This is the visible top skin of a round floor robot. It lies on the flat top of the shell and is glued to it. Datum: body centre, X right, Y forward, heights from the shell's top.

- Hinged lid: |x| up to 96, y −83.5 to 55, front corners R14, top at +1.9; the plate is to be flush with it.
- Lid hinge: 2 mm pins at y −80.5, height −1.1, lying in open slots from |x| 96 to 102. The plate must keep them in. The lid opens to 105.5° and leans back.
- Finger hollow: 40 × 20 at (0, 60).
- Turning head: 52 across at (0, −124). Three 6.4 mm posts stand round it on a 31.5 radius, at 30°, 150° and 270°.
- Button: 15.5 across at (0, 116).
- Bumper in front: inner edge at radius 172.2, top at −0.4, outer face at radius 175 where it is widest, near its foot, and at 174.5 near its top. It moves back 3 mm; the gap behind it should be hidden.
- Outer limit: radius 175.
- 300,000 a year, scratch-prone household use.

The lid sets the thickness: 1.9 mm brings both tops level. At this volume the plate is moulded in ABS, in a two-plate mould parted at the underside, so the visible face has no parting line.

Behind the bumper's ends, at y 3, the edge stands at radius 173. Carried on round the front, it would cover the bumper's inner edge by 0.8 mm, but the bumper's face goes back from 175 to 172: a wall would meet the plate's edge after 2 mm, 1 mm before the bumper's stop, and the visible rim would take the blow. The lower edge of a sofa or cupboard, which may meet only the bumper's top at 174.5, would reach the rim after 1.5 mm. So the front edge stands at 170.7, which is 0.8 mm behind that top when it is pushed in to 171.5.

This leaves the bumper's inner edge 1.5 mm outside the plate, and the gap would show there. The plate alone can't both hide it and keep clear, as the bumper's top is 2.3 mm thick and moves 3 mm. The bumper's designer is therefore asked for a lip inside the top edge, 1 mm thick and 2.2 mm deep, to radius 170. It reaches 0.7 mm under the plate, with 0.4 mm to spare in height; glued on as a strip, it puts no undercut in the bumper's mould. The shell's designer is asked to make room for it: the shell's front edge goes back from 168.2 to 166.4, and its stop for the bumper, in the middle, from 169.1 to 167, which keeps the 3 mm. A blow on a corner, away from that stop, ends at the latest when the lip meets the shell's edge, after 3.6 mm. The bumper's top is then at 170.9, still 0.2 mm outside the plate. A 1.5 mm wide bevel takes the sharpness off the rim.

The lid's opening has a 0.6 mm gap all round. It ends at |x| 96.6, so the plate roofs the hinge slots beyond and no separate bearing caps are needed. At the rear the opening reaches y −85: the lid, leaning back, comes to about y −84.5 there and would touch a plain 0.6 mm gap.

The head gets a 55 mm hole, with three arms cut outward for the posts.

The part in CadQuery (millimetres):

```python
"""Face plate. Heights here are from the floor: the shell's top, the brief's zero, is at Z_FACE."""

import cadquery as cq

BOSS = 6.4
Z_FACE = 77.1
Z_TOP = 79
BUTTON = (0, 116)
BUTTON_D = 16
BRIM_R = 173
FRONT_R = 170.7  # stays behind the bumper's face when that is pushed in
BUMPER_END = 3
TOP_EDGE = 1.5
LID_X = 96
LID_FRONT = 55
LID_HINGE = (-80.5, 76)
LID_EDGE = 3
LID_GAP = 0.6
FINGER = (40, 20)
LID_FINGER = (60, 69.6)
SCANNER_Y = -124
HEAD_D = 52
CAP_POST_R = 31.5
THICKNESS = Z_TOP - Z_FACE


def turned(*points):
    """A profile of (r, z) revolved about the upright axis."""
    return cq.Workplane("XZ").polyline(points).close().revolve(360, (0, 0, 0), (0, 1, 0))


plate = turned((0, Z_FACE), (BRIM_R, Z_FACE), (BRIM_R, Z_TOP - TOP_EDGE + 0.3), (BRIM_R - TOP_EDGE, Z_TOP), (0, Z_TOP))

# sets the edge back along the bumper, with the same bevel
setback = turned(
    (FRONT_R, Z_FACE),
    (BRIM_R + 1, Z_FACE),
    (BRIM_R + 1, Z_TOP),
    (FRONT_R - TOP_EDGE, Z_TOP),
    (FRONT_R, Z_TOP - TOP_EDGE + 0.3),
).intersect(
    cq.Workplane("XY", origin=(0, BUMPER_END, Z_FACE)).box(4 * BRIM_R, 2 * BRIM_R, THICKNESS, centered=(True, False, False))
)
plate = plate.cut(setback)

lid_back = LID_HINGE[0] - LID_EDGE - 1.5  # room for the open lid, which leans back over this edge
lid_opening = (
    cq.Workplane("XY", origin=(0, lid_back, Z_FACE))
    .box(2 * (LID_X + LID_GAP), LID_FRONT + LID_GAP - lid_back, THICKNESS, centered=(True, False, False))
    .edges("|Z and >Y")
    .fillet(14 + LID_GAP)
)
finger_hollow = (
    cq.Workplane("XY", origin=(0, LID_FINGER[0], Z_FACE))
    .box(FINGER[0] + 2 * 0.4, FINGER[1] + 2 * 0.4, THICKNESS, centered=(True, True, False))
    .edges("|Z")
    .fillet(4 + 0.4)
)
plate = plate.cut(lid_opening.union(finger_hollow))

plate = (
    plate.copyWorkplane(cq.Workplane("XY", origin=(0, 0, Z_TOP)))
    .moveTo(0, SCANNER_Y)
    .hole(HEAD_D + 3)
    .moveTo(*BUTTON)
    .hole(BUTTON_D)
)

slot_width = BOSS + 2 * 0.2
for angle in (30, 150, 270):
    slot = (
        cq.Workplane("XY", origin=(0, SCANNER_Y, Z_FACE))
        .transformed(rotate=(0, 0, angle))
        .center(CAP_POST_R / 2, 0)
        .slot2D(CAP_POST_R + slot_width, slot_width)
        .extrude(THICKNESS)
    )
    plate = plate.cut(slot)

result = plate
```
